This lid covers a pool robot's filter and lets out its rear jet. Datum: floor under the front axle; y rearward, z up. Crown and body surfaces are supplied.

- Hinge axis: y 322, z 253, on two fixed lugs at x 54 to 67 each side, which grip 3 mm pins. It opens 95 degrees, until its lower rear edge meets a stop.
- Front edge: 0.3 mm seam to the handle, along (±190, 130), (±155, 116), (±110, 103), (±62, 96), (±49, 66).
- The crown's rim is 6 mm deep and closes 0.15 mm above the fixed shell. The rear skirt closes 0.15 mm above the fixed band, whose top edge rises rearward at 16 degrees from y 280, z 233, and 0.3 mm behind the shell's edge, which runs from there up to y 228, z 285.
- A liner hangs beneath on 4.2 mm screws at (±60, 166) and (±92, 166), seats at z 245.2.
- The latch pivots at y 78, z 276 on 5 mm journals, x 29 to 38 each side, in cradles open above. Its 2.6 mm plate must be stopped when level and after 16 degrees.
- The jet leaves at the rear, at least 40 degrees upward.
- A 30 N push on the open lid's front edge.
- Sun and pool water; 30,000 a year.

Crown, rear skirt, jet outlet and hinge are one ASA moulding: every joint saved is one less leak in the jet's path. The top is 2.8 mm thick. The skirt is 2.2 mm thick and ribbed to 3.3 mm.

Five louvres, 74 to 98 mm wide, lie between the ribs. Their upper walls rise at 40 degrees and their lower walls stand upright, so water can only leave upward.

Each fixed lug sits between two 5 mm knuckles with 0.15 mm at each side. Their holes are 3.3 mm, so the lid turns freely on the 3 mm pins.

Hanging ribs finish the latch: one pair closes its cradles 0.2 mm above the journals, a third stops the level plate, and an apron stops it when open. Four bosses carry the liner.

The open-lid push makes 30 x 0.256 = 7.7 N m at a stop close to the hinge. The skirt's edge there is the weak spot, to be tested.

CAD program (CadQuery, mm):

```python
"""Lid."""

import math
import cadquery as cq

DRAFT = 0.7
WALL = 2.6
PILOT = 3.3


def polar(radius, angle, centre=(0, 0)):
    return centre[0] + radius * math.cos(math.radians(angle)), centre[1] + radius * math.sin(math.radians(angle))


RISE, BAND_Z, WIDEST_Y = math.tan(math.radians(16)), 154, 100
SKIN = [(-95, -58, 358, 186, 3.3, 4.6, 0.07), (-40, -48, 346, 182, 3.5, 4.5, 0.10), (0, -40, 335, 177, 3.6, 4.4, 0.14),
        (27, -34, 315, 166, 3.7, 4.2, 0.16), (54, -28, 289, 155, 3.7, 4.0, 0.16), (90, -23, 249, 149, 3.5, 3.9, 0.15),
        (155, -20, 185, 141, 3.0, 3.8, 0.13)]
CROWN = [(-50, 289, 46, 2.5), (20, 290, 48, 2.4), (70, 288, 47, 2.2), (120, 288, 40, 2.3), (180, 289, 28, 2.5),
         (240, 292, 19, 3), (300, 293, 14, 3), (350, 292, 12, 3)]
RIB_PITCH, RIB_WIDE, RIB_HIGH = 9, 2.2, 1.1
SKIN_WALL, TOP_WALL, TOP_RIM, SEAM = 3.3, 2.8, 6, 0.15  # the pump draws from the hull, so its seams and laps are kept close
SKIRT_SEAM = (280, 228)  # y where the lid's skirt leaves the band, and where it meets the crown
LID_EDGE = [(190, 130), (155, 116), (110, 103), (62, 96), (49, 66)]
JET_RISE = 40  # of the rear louvres, in degrees
LID_FOOT = -1.1
HINGE, HINGE_R, HINGE_LUG, KNUCKLE, PIN = (322, 253), 3.3, (54, 67), 5, 3
LATCH_PIVOT, LATCH_OPENS, LATCH_SPRING_Y = (78, 276), 16, 85
LINER_Z, LINER_WALL, LINER_SCREWS = 243, 2.2, [(x, 166) for x in (-92, -60, 60, 92)]


def lean(length, draft=DRAFT):
    return abs(length) * math.tan(math.radians(draft))


def rect(u0, u1, v0, v1, r=0):
    return [(u0, v0, r), (u1, v0, r), (u1, v1, r), (u0, v1, r)]


def both(half):
    """A symmetric outline from its +u half."""
    return [*half, *((-p[0], *p[1:]) for p in reversed(half) if p[0])]


def outline(plane, points, inset=0.0):
    """A closed wire through (u, v) or (u, v, corner radius), set in by inset."""
    flat = [cq.Vector(p[0], p[1]) for p in points]
    sense = math.copysign(1, sum(a.cross(b).z for a, b in zip(flat, flat[1:] + flat[:1])))
    corners = []
    for k, p in enumerate(flat):
        come, go = (p - flat[k - 1]).normalized(), (flat[(k + 1) % len(flat)] - p).normalized()
        turn = math.atan2(come.cross(go).z, come.dot(go)) * sense
        tip = p + cq.Vector(-come.y - go.y, come.x + go.x) * (sense * inset / (1 + come.dot(go)))
        r = max(points[k][2] - inset * math.copysign(1, turn), 0.2) if any(points[k][2:]) else 0
        back = r * math.tan(abs(turn) / 2)
        corners.append([tip - come * back, tip + (go - come).normalized() * (r / math.cos(turn / 2) - r), tip + go * back] if r else [tip])
    path = plane.moveTo(corners[0][0].x, corners[0][0].y)
    for k, run in enumerate(corners):
        if k:
            path = path.lineTo(run[0].x, run[0].y)
        if len(run) == 3:
            path = path.threePointArc(run[1], run[2])
    return path.close()


def prism(root, end, points, draft=DRAFT):
    """An upright outline from root to end, narrowing by the draft."""
    first = outline(cq.Workplane("XY", origin=(0, 0, root)), points)
    return outline(first.workplane(offset=end - root), points, lean(end - root, draft)).loft(ruled=True)


def turned(centre, profile):
    """A profile of (radius, level) revolved about an upright axis."""
    return cq.Workplane("XZ", origin=(*centre, 0)).polyline(profile).close().revolve(360, (0, 0), (0, 1))


def peg(root, end, centre, d, draft=DRAFT):
    """A boss, d across at its root."""
    return turned(centre, [(0, root), (d / 2, root), (d / 2 - lean(end - root, draft), end), (0, end)])


def pilot(mouth, end, centre, d=PILOT):
    """The hole of a thread-forming screw, with its lead-in."""
    step, r = math.copysign(0.6, end - mouth), d / 2 + 0.07
    return turned(centre, [(0, mouth), (r + 0.45, mouth), (r, mouth + step), (r - lean(end - mouth, 0.55), end), (0, end)])


def blend(rows, at):
    """The row at a place between the given ones, on curves that never overshoot them."""
    rates = [[(v - u) / (b[0] - a[0]) for u, v in zip(a[1:], b[1:])] for a, b in zip(rows, rows[1:])]
    slopes = [rates[0], *([2 * p * q / (p + q) if p * q > 0 else 0 for p, q in zip(a, b)] for a, b in zip(rates, rates[1:])), rates[-1]]
    k = max(min(sum(row[0] <= at for row in rows) - 1, len(rows) - 2), 0)
    h = rows[k + 1][0] - rows[k][0]
    t = (at - rows[k][0]) / h
    return [(1 + 2 * t) * (1 - t) ** 2 * a + t * (1 - t) ** 2 * h * p + t * t * (3 - 2 * t) * b + t * t * (t - 1) * h * q
            for a, b, p, q in zip(rows[k][1:], rows[k + 1][1:], slopes[k], slopes[k + 1])]


def level(y, height=0.0):
    """The point (y, z) of a section plane."""
    return y, BAND_Z + height + RISE * y


def skin_point(height, angle, inset=0.0):
    if inset:
        here = skin_point(height, angle)
        along = skin_point(height, angle + 0.1) - skin_point(height, angle - 0.1)
        normal = along.cross(skin_point(height + 0.5, angle) - skin_point(height - 0.5, angle)).normalized()
        outward = along.cross(cq.Vector(0, -RISE, 1)).normalized()
        return here - outward * (inset / outward.dot(normal))
    front, rear, half, full_front, full_rear, taper = blend(SKIN, height)
    u, v = polar(1, angle)
    n, depth, taper = (full_rear, rear - WIDEST_Y, taper) if v > 0 else (full_front, WIDEST_Y - front, 0)
    k = (abs(u) ** n + abs(v) ** n) ** (-1 / n)
    return cq.Vector(half * k * u * (1 - taper * (k * v) ** 2), *level(WIDEST_Y + depth * k * v, height))


def skin_section(height, inset):
    edges = []
    for first, count in ((-162, 16), (-18, 24)):
        angles = [first + 9 * k for k in range(count + 1)]
        ways = [(skin_point(height, a + 0.5, inset) - skin_point(height, a - 0.5, inset)) * 9 for a in (angles[0], angles[-1])]
        points = [skin_point(height, a, inset) for a in angles]
        edges.append(cq.Edge.makeSpline(points, tangents=ways, parameters=list(range(count + 1)), scale=False))
    return cq.Wire.assembleEdges(edges)


def skin(inset=0.0):
    """The smooth body, open-ended above and below."""
    return cq.Workplane(obj=cq.Solid.makeLoft([skin_section(h, inset) for h in range(-92, 153, 12)]))


def ribbed_skin(ribs):
    rows = [(-4, RIB_HIGH)]
    for k in range(1, ribs + 1):
        mid, top, foot = k * RIB_PITCH, RIB_WIDE / 2, RIB_WIDE / 2 + RIB_HIGH
        rows += [(mid - foot, RIB_HIGH), (mid - top, 0), (mid + top, 0), (mid + foot, RIB_HIGH)]
    rows.append(((ribs + 1) * RIB_PITCH, RIB_HIGH))
    return cq.Workplane(obj=cq.Solid.makeLoft([skin_section(*row) for row in rows], True))


def crown_z(x, y):
    top, drop, n = blend(CROWN, y)
    return top - drop * abs(x / 150) ** n


def crown(depth=0.0):
    """All that lies under the top surface, or under a surface so far beneath it."""
    sections = []
    for y in range(-66, 375, 40):
        points = []
        for x in range(-200, 201, 25):
            slope = crown_z(x + 0.5, y) - crown_z(x - 0.5, y)
            points.append((x, crown_z(x, y) - depth * math.hypot(1, slope)))
        section = cq.Workplane("XZ", origin=(0, y, 0)).spline(points, parameters=list(range(len(points))))
        sections.append(section.lineTo(200, 40).lineTo(-200, 40).close().val())
    return cq.Workplane(obj=cq.Solid.makeLoft(sections))


def side_zone(points, half=230):
    """What an outline of (y, z) covers, seen from the side."""
    return cq.Workplane("YZ", origin=(-half, 0, 0)).polyline(points).close().extrude(2 * half)


def lid_zone(inset):
    """The lid from above."""
    edge = [LID_EDGE[0], *((x, y, 150) for x, y in LID_EDGE[1:-2]), (*LID_EDGE[-2], 8), (*LID_EDGE[-1], 3)]
    return outline(cq.Workplane("XY", origin=(0, 0, 150)), both([(LID_EDGE[0][0], 380), *edge]), inset).extrude(170)


def top_rim():
    """The crown with its rim, from which handle cap and lid are cut."""
    return skin(-0.5).intersect(crown(), clean=False).cut(crown(TOP_RIM), clean=False)


def top_room(inset=SKIN_WALL, depth=TOP_WALL):
    return skin(inset).intersect(crown(depth), clean=False)


def rear_louvres():
    """Five slots between the ribs of the lid's skirt, narrower toward the band.

    Their upper walls rise and their lower walls stand upright, so that the jet leaves upward and presses the tail onto floor or wall.
    """
    slots = []
    for k, (half, wide, proud) in enumerate(((37, 2.8, 1), (42, 2.8, 1), (45, 2.8, 1), (47, 2.8, 1), (49, 2.5, 2.2))):
        _, y, z = skin_point(RIB_PITCH * (k + 1.5) - (2.1 if k == 4 else 0), 90, RIB_HIGH).toTuple()
        upper, lower = (polar(side * wide, JET_RISE + 90, (y, z)) for side in (1, -1))
        outer, inner = (polar(reach, JET_RISE, upper) for reach in (proud, -6))
        section = [outer, inner, (inner[0], z - 8), (y + 8, z - 8), (y + 8, outer[1])]
        slots.append(side_zone(section, 60).intersect(prism(z - 8, z + 8, rect(-half, half, y - 20, lower[0] + 0.1, 1)), clean=False))
    return slots


def pin_way():
    """The hinge pin's hole runs on through the skirt's corner, for the mould's pin and for the punch."""
    start = HINGE_LUG[0] - KNUCKLE - 1
    return cq.Workplane("YZ", origin=(start, *HINGE)).circle((PIN + 0.3) / 2).extrude(220 - start)


def make_lid():
    y, z = HINGE
    skirt = (
        ribbed_skin(6)
        .intersect(side_zone([level(SKIRT_SEAM[0] + 2 * SEAM, LID_FOOT), level(380, LID_FOOT),
                              level(380, 66), level(SKIRT_SEAM[1] + 2 * SEAM, 66)]), clean=False)
        .intersect(crown(TOP_RIM - 1), clean=False)
    )
    lid = (
        top_rim()
        .intersect(lid_zone(SEAM), clean=False)
        .union(skirt, clean=False)
        .cut(top_room(), clean=False)
    )
    for slot in rear_louvres():
        lid = lid.cut(slot, clean=False)
    # the step along its front edge
    step = lid_zone(-1).cut(lid_zone(4), clean=False).cut(crown(0.8), clean=False)
    lid = lid.cut(step, clean=False)

    # knuckles inside the skirt
    web = [(y - HINGE_R, z - HINGE_R, HINGE_R - 0.1), (y + 12, z - 2.4), (y + 12, z + 16), (y - HINGE_R - 0.2, z + 16)]
    inner, outer = (outline(cq.Workplane("YZ", origin=(x, 0, 0)), web).extrude(KNUCKLE)
                    for x in (HINGE_LUG[0] - SEAM - KNUCKLE, HINGE_LUG[1] + SEAM))
    knuckles = inner.union(outer).mirror("YZ", union=True)
    lid = lid.union(knuckles.intersect(skin(2.2), clean=False), clean=False)
    lid = lid.cut(pin_way().mirror("YZ", union=True), clean=False)

    # bosses for the liner, ribs that close the latch's cradles, and its two stops
    hung = prism(LATCH_PIVOT[1] + 2.7, 300, rect(33.5, 35.5, LATCH_PIVOT[0] - 2, LATCH_PIVOT[0] + 6), -DRAFT).mirror("YZ", union=True)
    for at in LINER_SCREWS:
        hung = hung.union(peg(LINER_Z + LINER_WALL, 300, at, 7.8, -0.55))
    shut, opened = LATCH_PIVOT[1] + WALL / 2, LATCH_PIVOT[1] + WALL / 2 + lean(11.2, LATCH_OPENS)
    hung = hung.union(prism(shut, 300, rect(-12, 12, LATCH_SPRING_Y - 0.5, LATCH_SPRING_Y + 1.3), -DRAFT))
    apron = prism(shut - 3.5, 300, rect(-46, 46, LATCH_PIVOT[0] - 11, LATCH_PIVOT[0] - 9.2), -DRAFT)  # also keeps the pump from drawing past the latch
    hung = hung.union(apron.cut(prism(shut - 4, opened, rect(-33.2, 33.2, 50, 80))))
    lid = lid.union(hung.intersect(crown(1), clean=False), clean=False)
    for u, v in LINER_SCREWS:
        lid = lid.cut(pilot(LINER_Z + LINER_WALL, crown_z(abs(u) + 2, v) - 3.2, (u, v)), clean=False)

    # finger grooves on the tongue
    for u in (-26, -9, 9, 26):
        groove = cq.Workplane("XY", origin=(u, 70, 290)).box(1.2, 20, 2 * (290.6 - crown_z(u, 70)))
        lid = lid.cut(groove, clean=False)
    return lid


result = make_lid()
```
